When a holding brake grips, six springs push its lined disc against this fixed plate with 210 N in all, and the plate takes half of the 3.1 N m braking torque. The lining is a ring 44 to 55 across. Three spacers, 6 mm in diameter, stand behind the plate on radius 31 at 65, 185 and 305 degrees, each with an M3 screw through it from the front. The disc's boss, 39 across, turns inside the plate and reaches 3 mm forward of the friction face. The housing round it is 70 across, and 20,000 plates are used a year. The brake's air gap is only 0.2 mm, so the plate must be flat and hardly bend.

A flat steel ring is enough here. S235 sheet is blanked with its bore in one stroke, then drilled 3.4 for the three screws.

The outside is 68, which leaves 1 mm to the housing and 1.3 mm of steel outside each screw hole. The bore is 42: it clears the turning boss by 1.5 and still ends inside the lining's 44, so the lining rubs over its full width.

The plate starts as 4 mm sheet and is ground 0.1 on each face, to 3.8. Taken as a straight beam 13 wide between two screws 54 apart, with a third of the spring force spread over it, it bends about 0.01 mm. That is small against the 0.2 gap. Grinding gives the linings a flat face from the first stop. Zinc plating protects the steel.

CAD program (CadQuery, mm):

```python
"""Brake plate."""

from math import cos, radians, sin
import cadquery as cq

SCREW_CLEARANCE = {2: 2.4, 2.5: 2.9, 3: 3.4, 4: 4.5, 5: 5.5}
BRAKE_D = 68
LEAD_SLOT_ANGLE = 80
PLATE_SHEET = 4
FACE_GRIND = 0.1
PLATE_T = PLATE_SHEET - 2 * FACE_GRIND
PLATE_BORE = 42
SPACER_R = 31
SPACER_ANGLES = [LEAD_SLOT_ANGLE - 15 + 120 * k for k in range(3)]


def polar(radius, angle):
    return radius * cos(radians(angle)), radius * sin(radians(angle))


def around(radius, angles):
    return [polar(radius, a) for a in angles]


plate = (
    cq.Workplane("XY")
    .circle(BRAKE_D / 2)
    .circle(PLATE_BORE / 2)
    .extrude(PLATE_T)
    .cut(
        cq.Workplane("XY")
        .pushPoints(around(SPACER_R, SPACER_ANGLES))
        .circle(SCREW_CLEARANCE[3] / 2)
        .extrude(PLATE_T)
    )
)

result = plate
```
